- Left half of the cover over a drone's tail frame; the right half meets it at x = 0.
- Datum: x leftward from the mid-plane, as seen from ahead of the nose, looking aft, y aft from the airframe's centre, z above the ground.
- Cross member: top at z = 763, M5 threads at (100, 416) and (100, 446).
- Side beam: top at z = 770, outer face x = 177, M5 thread at (162, 304).
- Arm root: passes the side between y = 355 and 465, top at z = 763. Its hinge lugs stand outside the cover, back to y = 514.
- Parachute pack: x up to 100, top at z = 794, from y = 459 to 739. Its lid starts at y = 605 and opens upward.
- A 1.6 kg radar drum stands at z = 804, centred on (0, 431), and is clamped by the cross member's screws. Its lead drops at (0, 381); screw tips may show at radii 78 and 123, on this half at (0, 509), (68, 392), (87, 344) and (87, 518).
- The battery ends at y = 274.
- Landing at 3 g; rain and spray. 60 a year.

The cover sheds water and also stands between radar drum and frame. At 60 a year a mould can't pay, so it is printed in PA12 and painted, with flat facets and a 2.5 mm wall.

The drum's 47 N at 3 g must not rest on a thin roof. Two pillars, 16 mm across, fill the 41 mm from cross member to drum, and the long screws clamp straight through them. A third pillar stands on the beam; its screw head sits in an 11 mm well, 4 mm above the beam.

The skirt reaches down to z = 728 and clears the beam's side by 4.5 mm. Over the arm root it rises to 766, 3 mm above the metal. Behind the arm the side reaches down to 640. The rear wall is cut out round the parachute with 1 mm to spare at the side and 2 above, and the cover ends at y = 600, ahead of the lid. Holes of 6 mm take the screw tips, and a 24 mm hole, shared with the other half, takes the lead.

The model, in build123d:

```python
"""Left tail cover. It is drawn at positive x, as in the brief, and mirrored to negative x at the end."""

import math
from build123d import *

WEB_X = 177
BEAM_TOP = 770
RAIL_X = 162  # line of the screws in the beam's flanges
FRONT, REAR = -1, 1
ROOT_Y = {FRONT: -397, REAR: 413}  # where an arm's axis leaves the beam
ARM_Z = {FRONT: 675, REAR: 719}
CROSS_U = (-46, 10)
COVER_HOLES = [(x, u) for x in (-100, 100) for u in (-33, -3)]  # in the cross member's top
CROSS_MID = sum(CROSS_U) / 2
BLOCK_H = 88
SKIN = 2.5  # wall of the covers
TAIL_FRONT = [(150, 804), (184, 772), (184, 640)]
TAIL_PLAN = [(184, 284), (184, 470), (118, 600)]
TAIL_SIDE = [(284, 640), (600, 640), (600, 785), (578, 804), (290, 804), (284, 798)]
TAIL_SCREW_Y, SKIRT_Z = 304, 728
CHUTE = (200, 150, 280)
RADOME_SCREW = 123
RADAR_SCREW = 78
CLEAR = {3: 3.4, 4: 4.5, 5: 5.5, 6: 6.6, 8: 9}
UP, DOWN = (Align.CENTER, Align.CENTER, Align.MIN), (Align.CENTER, Align.CENTER, Align.MAX)
CUT = Mode.SUBTRACT
LEFT = -1


def sin(angle):
    return math.sin(math.radians(angle))


def cos(angle):
    return math.cos(math.radians(angle))


def polar(radius, angle):
    return radius * cos(angle), radius * sin(angle)


def mirrored(half):
    return half + [(-a, b) for a, b in half[::-1]]


def block(x, y, z, mode=Mode.ADD):
    """A box between the given limits."""
    with Locations((sum(x) / 2, sum(y) / 2, sum(z) / 2)):
        Box(abs(x[1] - x[0]), abs(y[1] - y[0]), abs(z[1] - z[0]), mode=mode)


def drilled(d, depth):
    Cylinder(d / 2, depth, align=DOWN, mode=CUT)


def outline(points, inset=0):
    with BuildSketch() as sketch:
        Polygon(*points, align=None)
        if inset:
            offset(amount=-inset, kind=Kind.INTERSECTION)
    return sketch.sketch


HALF_H = BLOCK_H / 2
DECK_Z = TAIL_FRONT[0][1]
CROSS_Y = {end: ROOT_Y[end] - end * CROSS_MID for end in (FRONT, REAR)}
RADAR = Pos(0, CROSS_Y[REAR], DECK_Z)


def faceted(front, plan, side, wall):
    """What the three outlines have in common, drawn in by wall."""
    views = (Plane.XZ, mirrored(front)), (Plane.XY, mirrored(plan)), (Plane.YZ, side)
    with BuildPart() as body:
        for (plane, points), mode in zip(views, (Mode.ADD, Mode.INTERSECT, Mode.INTERSECT)):
            extrude(plane * outline(points, wall), 1000, both=True, mode=mode)
    return body.part


RADOME_SCREWS = [polar(RADOME_SCREW, 45 + 90 * k) for k in range(4)]
RADAR_SCREWS = [polar(RADAR_SCREW, 90 + 120 * k) for k in range(3)]
side = LEFT

front, top = TAIL_PLAN[0][1], ARM_Z[REAR] + HALF_H
open_front = [*TAIL_FRONT[:2], (TAIL_FRONT[2][0], 600)]
open_side = [(front, 600), (TAIL_SIDE[1][0], 600), *TAIL_SIDE[2:]]
wells = [(x, ROOT_Y[REAR] - u, top) for x, u in COVER_HOLES if x > 0]
with BuildPart() as pillars:
    with Locations(*wells, (RAIL_X, TAIL_SCREW_Y, BEAM_TOP)):
        Cylinder(8, 50, align=UP)
    add(faceted(TAIL_FRONT, TAIL_PLAN, TAIL_SIDE, 1), mode=Mode.INTERSECT)
with BuildPart() as cover:
    add(faceted(TAIL_FRONT, TAIL_PLAN, TAIL_SIDE, 0))
    add(faceted(open_front, TAIL_PLAN, open_side, SKIN), mode=CUT)
    block((0, 200), (front, 508), (600, SKIRT_Z), CUT)
    block((0, 200), (350, 508), (600, top + 3), CUT)  # the arm's root comes out here
    block((0, WEB_X + 2), (front, front + 10), (600, BEAM_TOP + 1), CUT)
    add(pillars.part)
    block((-200, 0.2), (0, 700), (600, 900), CUT)  # two prints
    block((0, CHUTE[0] / 2 + 1), (570, 610), (600, ARM_Z[REAR] + CHUTE[1] / 2 + 2), CUT)  # the parachute stands out here
    with Locations(*[(x, y, DECK_Z) for x, y, z in wells]):
        drilled(CLEAR[5], DECK_Z - top)
    with Locations((RAIL_X, TAIL_SCREW_Y, DECK_Z)):
        drilled(11, DECK_Z - BEAM_TOP - 4)
        drilled(CLEAR[5], DECK_Z - BEAM_TOP)
    with Locations(RADAR * Pos(0, -50)):
        drilled(24, SKIN)
    with Locations(*[RADAR * Pos(x, y) for x, y in RADAR_SCREWS + RADOME_SCREWS]):  # room for the screws' tips
        drilled(6, SKIN)
    if side == LEFT:
        mirror(cover.part, Plane.YZ, mode=Mode.REPLACE)

result = cover.part
```
